Lower half of a sealed laser scan head. Datum: lens axis in the underside; x right, y back.
- Hood on top at z = 63, x -115 to 59, y -60 to 91. M4 threads: (-85, -53.5), (38, -53.5), (-75, 84), (19, 84). Dowels: (-45, -53.5), (-28, 84). Seal cord: 1.5 mm.
- Motor block on z = 8. M4 threads: (-48, 28), (-48, 50), (42.5, -10), (42.5, 48). Dowels: (-52, 39), (42.5, 6). A motor reaches x = -105.
- Lens ring below: 75 mm spigot, four M4 screws on a 105 mm circle at 45°.
- Carrier at y = 91: M6 screws at x = -95 and 39, z = 13.5 and 50; dowels at z = 32.
- Beam, 20 mm, through x = 59 at y = 27, z = 28.5; source on M4, 32 mm square.
- Front plate: M2.5 at x = -103 and 47, z = 16.
- Blanking screw: M3, countersunk, in the left wall at y = -48.5, z = 11.5.
- It carries 50 N. 25 a year.

Mirrors, lens and beam all take their places from this part, so I mill it from one billet of 6061-T6. A folded or screwed box would add joints between them, and 25 a year doesn't justify a casting pattern.

The room inside runs from x = -107 to 51 and y = -46 to 75, with 10 mm corners for a long cutter. Floor and side walls are 8 mm. The back wall is 16 mm, because the M6 holes with their drill points go 14 mm deep. The front wall is 14 mm, for the hood screws.

Those screws come from below, in counterbores 40 mm deep, so ordinary 30 mm screws reach the hood. The seal's groove runs inside them and is 1.15 mm deep, which squeezes the cord by 0.35 mm.

The floor has a 75 mm window for the lens ring's spigot. Small side holes are drilled in a jig, and the body is anodised black.

The model, in CadQuery:

```python
"""Head body."""

import math
import cadquery as cq

PITCH = {2: 0.4, 2.5: 0.45, 3: 0.5, 4: 0.7, 5: 0.8, 6: 1}
CLEARANCE = {2: 2.4, 2.5: 2.9, 3: 3.4, 4: 4.5, 5: 5.5, 6: 6.6}
SEAT = {2.5: 5, 3: 6, 4: 8, 5: 9.5, 6: 11}  # counterbores for ISO 4762 heads
SUNK_HEAD = 2.24  # ISO 10642: head over shank
POINT = 0.5 / math.tan(math.radians(59))  # height of a drill's point over its diameter
LEAD_IN = 0.3
DOWEL = 4
DOWEL_DEPTH = 5
PIN_FIT = 0.02  # a pin's hole is reamed so much under where it is pressed, and over where it slides
DOWEL_PRESS, DOWEL_SLIP = DOWEL - PIN_FIT, DOWEL + PIN_FIT
UP, DOWN, RIGHT, LEFT, BACK, FRONT = (0, 0, 1), (0, 0, -1), (1, 0, 0), (-1, 0, 0), (0, 1, 0), (0, -1, 0)
BOTH = (-1, 1)


def holes(spots, way, drill, depth, through=False, size=0, finished=0, seat=(), sink=0):
    """Like holes that enter a face at spots and run along way.

    size: diameter of the thread or of the reamed part
    finished: depth of the thread or of the reamed part
    seat: counterbore: diameter, depth
    sink: diameter of a 90 degree countersink
    """
    r = (size or drill) / 2
    side = [(r, 0)]
    if seat:
        side = [(seat[0] / 2, 0), (seat[0] / 2, seat[1]), (r, seat[1])]
    if sink:
        side = [(sink / 2, 0), (r, sink / 2 - r)]
    if through:
        side += [(r, depth), (0, depth)]
    else:
        side += [(r, finished), (drill / 2, finished)] if finished else []
        side += [(drill / 2, depth), (0, depth + POINT * drill)]
    hole = turned([(0, 0), *side]).val()
    return cq.Compound.makeCompound([hole.moved(facing(spot, way)) for spot in spots])


def tapped(m, spots, way, length, through=False, sink=0):
    pitch = PITCH[m]
    drill = round(m - pitch, 2 if m < 3 else 1)
    return holes(spots, way, drill, length if through else length + 2.5 * pitch, through, size=m, finished=length, sink=sink)


def clear(m, spots, way, length, seat=0):
    return holes(spots, way, CLEARANCE[m], length, True, seat=(SEAT[m], seat) if seat else ())


def reamed(d, spots, way, length=DOWEL_DEPTH + 0.5, through=False):
    return holes(spots, way, round(d - 0.2, 1), length if through else length + 1, through, size=d, finished=length, sink=d + 2 * LEAD_IN)


def at_height(spots, z):
    return [(x, y, z) for x, y in spots]


def corners(x, y):
    return [(i * x, j * y) for i in BOTH for j in BOTH]


def polar(radius, angle):
    return radius * math.cos(math.radians(angle)), radius * math.sin(math.radians(angle))


def facing(spot, way):
    """The place at spot whose z axis looks along way."""
    return cq.Location(cq.Plane(origin=spot, normal=way))


def block(x0, x1, y0, y1, z0, z1, radius=0):
    solid = cq.Workplane("XY", origin=(x0, y0, z0)).box(x1 - x0, y1 - y0, z1 - z0, centered=False)
    return solid.edges("|Z").fillet(radius) if radius else solid


def turned(points):
    """A half section (radius, z) revolved about z."""
    return cq.Workplane("XZ").polyline(points).close().revolve(360, (0, 0, 0), (0, 1, 0))


APERTURE = 20
HEAD_LEFT = -115
HEAD_RIGHT = 59
HEAD_FRONT = -60
HEAD_BACK = 91
SEAM = 63
HEAD_MIDDLE = (HEAD_LEFT + HEAD_RIGHT) / 2
FLOOR, ROOM, ROOM_R = 8, (-107, 51, -46, 75), 10
BEAM_H, ENTRY_SCREWS, WINDOW_D = 28.5, 32, 75  # beam entry with threads for the collimator, and exit window
ENTRY_Y = 27  # between the beam's two turns: the mirrors stay 1 apart even when both are hard against their stops
CORD_OUT = 2.8
GROOVE_W = 2
GROOVE_DEPTH = 1.15
HOOD_SCREWS, HOOD_DOWELS = [(-85, -53.5), (38, -53.5), (-75, 84), (19, 84)], [(-45, -53.5), (-28, 84)]
BLOCK_FEET, BLOCK_DOWELS = [(-48, 28), (-48, 50), (42.5, -10), (42.5, 48)], [(-52, 39), (42.5, 6)]
BACK_SCREWS, BACK_DOWELS = [(x, z) for x in (-95, 39) for z in (13.5, 50)], [(-95, 32), (39, 32)]
FACE_Z = 43.5
FACE_SCREW_X = 75
FACE_SCREW_Z = 27.5
BLANK_Y, BLANK_Z = -48.5, (11.5, 74.5)
LENS_SCREWS = corners(*polar(52.5, 45))
SIDE_WALL = HEAD_RIGHT - ROOM[1]


def face_threads(k):
    return tapped(2.5, [(HEAD_MIDDLE + j * FACE_SCREW_X, HEAD_FRONT, FACE_Z + k * FACE_SCREW_Z) for j in BOTH], BACK, 6.5)


def blank_thread(z):
    return tapped(3, [(HEAD_LEFT, BLANK_Y, z)], RIGHT, 7, sink=3 * SUNK_HEAD)


def room_ring(out, z0, z1):
    return block(ROOM[0] - out, ROOM[1] + out, ROOM[2] - out, ROOM[3] + out, z0, z1, ROOM_R + out)


BODY_WINDOW = holes([(0, 0, 0)], UP, WINDOW_D, FLOOR, True, sink=WINDOW_D + 2 * LEAD_IN)
BODY_HOOD = clear(4, at_height(HOOD_SCREWS, 0), UP, SEAM, seat=40)
BODY_HOOD_PINS = reamed(DOWEL_PRESS, at_height(HOOD_DOWELS, SEAM), DOWN)
BODY_BLOCK = clear(4, at_height(BLOCK_FEET, 0), UP, FLOOR, seat=4.4)
BODY_BLOCK_PINS = reamed(DOWEL_SLIP, at_height(BLOCK_DOWELS, 0), UP, FLOOR, True)
BODY_LENS = tapped(4, at_height(LENS_SCREWS, 0), UP, FLOOR, True)
BODY_BACK = tapped(6, [(x, HEAD_BACK, z) for x, z in BACK_SCREWS], FRONT, 10)
BODY_BACK_PINS = reamed(DOWEL_PRESS, [(x, HEAD_BACK, z) for x, z in BACK_DOWELS], FRONT)
BODY_ENTRY = holes([(HEAD_RIGHT, ENTRY_Y, BEAM_H)], LEFT, APERTURE, SIDE_WALL, True)
BODY_COLLIMATOR = tapped(4, [(HEAD_RIGHT, ENTRY_Y + y, BEAM_H + z) for y, z in corners(ENTRY_SCREWS / 2, ENTRY_SCREWS / 2)], LEFT, 4.2)
BODY_SIDES = [face_threads(-1), blank_thread(BLANK_Z[0]), BODY_ENTRY, BODY_COLLIMATOR]

groove = room_ring(CORD_OUT + GROOVE_W / 2, SEAM - GROOVE_DEPTH, SEAM).cut(
    room_ring(CORD_OUT - GROOVE_W / 2, SEAM - GROOVE_DEPTH, SEAM)
)
body = (
    block(HEAD_LEFT, HEAD_RIGHT, HEAD_FRONT, HEAD_BACK, 0, SEAM)
    .cut(groove)
    .cut(room_ring(0, FLOOR, SEAM))
    .cut(BODY_WINDOW)
)
for drilled in (BODY_HOOD, BODY_HOOD_PINS, BODY_BLOCK, BODY_BLOCK_PINS, BODY_LENS, BODY_BACK, BODY_BACK_PINS, *BODY_SIDES):
    body = body.cut(drilled)

result = body
```
